This frame stands inside a drone's slim body, just behind the nose. The datum is the underside of a level shelf on the centre line.

- The shelf, 3 mm thick, ends here in a tab 20 mm wide. Pushing or pulling battery plugs loads the tab with up to 40 N, up or down.
- The shell's inside is about 90 mm wide here, and runs from 42 below to 65 mm above the datum.
- Two 3 mm air hoses pass 11 mm up, 4 mm either side of centre; thin leads pass 18 and 22 mm up, within 20 mm of centre.
- An airspeed sensor, 22 wide and 18 mm high, sits on the rear face, centred 40 mm up.
- A hatch's tongue, 3 mm thick, enters on the centre line from 53 to 59 mm up and pulls upward with 11 N.

It must stay flat in damp air. 60 a year.

Flat, lightly loaded and full of openings, this frame suits 3 mm plywood, cut by laser in one pass and varnished against damp. Its edge follows the shell's inside, so it also holds the body's shape.

One window, 60 x 23 mm with rounded corners, passes hoses and leads. It starts 7 mm above the datum. That leaves a 3.9 mm strip over the shelf's slot; 40 N spread over the tab bends the strip with about 13 MPa.

The window stops at 30 mm and the tongue's slot starts at 51 mm. The plain 21 mm between them takes the sensor. The tongue's slot is 3.6 mm wide and 8 mm high, so that the hatch can be tilted in. The shelf's slot has only 0.2 mm of play, because it locates the shelf for gluing.

The part in build123d (millimetres):

```python
"""Sensor bulkhead, drawn flat: the body's height z becomes y, and the brief's datum lies at y = 566 (SHELF_Z). The rear face is at z = 0."""

import math
from bisect import bisect
from itertools import accumulate
from build123d import *

POD_WALL = 1.45
DRAFT = 1.5
SEAM = 0.09
POD = [(-545, 30, 543, 603, 2, 2), (-500, 45, 524, 630, 2.1, 2.4), (-450, 58, 514, 653, 2.2, 2.8), (-400, 66, 509, 668, 2.3, 3.2),
       (-320, 73, 506, 680, 2.4, 3.8), (-220, 75, 506, 685, 2.6, 4), (-100, 75, 506, 685, 2.9, 4), (0, 75, 506, 680, 3, 4),
       (150, 71, 506, 665, 3, 4), (220, 63, 512, 652, 2.7, 3.4), (300, 48, 527, 632, 2.4, 2.7), (380, 30, 548, 608, 2, 2)]
PLY = 3
SLOT_PLAY = 0.2
SENSOR_Y = -495
TAB = 20
SHELF_Z = 566
SILL_Z = 573
sin, cos, tan = (lambda a, f=f: f(math.radians(a)) for f in (math.sin, math.cos, math.tan))


def window(x0, y0, x1, y1, r=0, mode=Mode.SUBTRACT):
    with Locations(((x0 + x1) / 2, (y0 + y1) / 2)):
        RectangleRounded(abs(x1 - x0), abs(y1 - y0), r, mode=mode) if r else Rectangle(abs(x1 - x0), abs(y1 - y0), mode=mode)


def row_at(rows, s):
    """The row at s, on curves that pass through the given rows and never overshoot them."""
    k = min(max(bisect([r[0] for r in rows], s) - 1, 0), len(rows) - 2)
    rate = lambda j, i: (rows[j + 1][i] - rows[j][i]) / (rows[j + 1][0] - rows[j][0])

    def slope(j, i):
        if j in (0, len(rows) - 1):
            return rate(min(j, len(rows) - 2), i)
        p, q = rate(j - 1, i), rate(j, i)
        return 2 * p * q / (p + q) if p * q > 0 else 0

    a, b = rows[k], rows[k + 1]
    h = b[0] - a[0]
    t = (s - a[0]) / h
    return [(1 + 2 * t) * (1 - t) ** 2 * a[i] + t * (1 - t) ** 2 * h * slope(k, i) + t * t * (3 - 2 * t) * b[i] + t * t * (t - 1) * h * slope(k + 1, i) for i in range(1, len(a))]


def inset(rows, y, wall):
    """The row at y, wall under the outside."""
    half, low, high, *full = row_at(rows, y)
    lean = [wall * math.hypot(1, b - a) for a, b in zip(row_at(rows, y - 0.5), row_at(rows, y + 0.5))]
    return half - lean[0], low + lean[1], high - lean[2], *(n + (n - 2) * wall / (0.6 * half) for n in full)


def evenly(points, count):
    run = [0, *accumulate(math.dist(a, b) for a, b in zip(points, points[1:]))]
    spots = [(bisect(run, s := run[-1] * k / count) - 1, s) for k in range(1, count)]
    return [points[0], *(tuple(a + (b - a) * (s - run[i]) / (run[i + 1] - run[i]) for a, b in zip(points[i], points[i + 1])) for i, s in spots), points[-1]]


def arch(start, end, height, first, second, count=24):
    """Points (across, up) of a half section, with draft at both feet."""
    points = []
    for k in range(401):
        t = 180 * k / 400 - 90
        power = 2 / (second if t > 0 else first)
        up = (height - SEAM) * cos(t) ** power if 0 < k < 400 else 0
        points.append(((start + end) / 2 + math.copysign(abs(sin(t)) ** power, t) * ((end - start) / 2 - up * tan(DRAFT)), SEAM + up))
    return evenly(points, count)


def curve(points):
    return Edge.make_spline([Vector(p) for p in points], parameters=list(range(len(points))))


def whole_section(one, other):
    """Two curves that run the same way, joined at both ends."""
    ends = [Edge.make_line(a, b) for a, b in ((one[-1], other[-1]), (other[0], one[0])) if math.dist(a, b) > 1e-6]
    return Wire([curve(one), *ends, curve(other[::-1])])


def pod_points(y, wall=0):
    half, low, high, above, below = inset(POD, y, wall)
    return [(x, y, z) for z, x in arch(low, high, half, below, above)]


def pod_crown(y, wall=0):
    return inset(POD, y, wall)[2]


def pod_face(y, thickness, gap=0.08):
    """What a bulkhead at y may fill, as x and z."""
    port = [(x - SEAM, z) for x, _, z in pod_points(y if y < 0 else y + thickness, POD_WALL + gap - SEAM)]
    return Face(whole_section(port, [(-x, z) for x, z in port]))


def tongue_z(bulkhead):
    """The top of the slot that a hatch's tongue enters."""
    return round(pod_crown(bulkhead + PLY / 2) - 8)


def tongue_slot(bulkhead):
    window(-PLY / 2 - 0.3, tongue_z(bulkhead) - 8, PLY / 2 + 0.3, tongue_z(bulkhead))


def level_slot(z, thickness):
    window(-(TAB + SLOT_PLAY) / 2, z - SLOT_PLAY / 2, (TAB + SLOT_PLAY) / 2, z + thickness + SLOT_PLAY / 2)


with BuildPart() as part:
    with BuildSketch():
        add(pod_face(SENSOR_Y, PLY))
        window(-30, SILL_Z, 30, 596, 6)
        level_slot(SHELF_Z, PLY)
        tongue_slot(SENSOR_Y)
    extrude(amount=PLY)

result = part.part
```
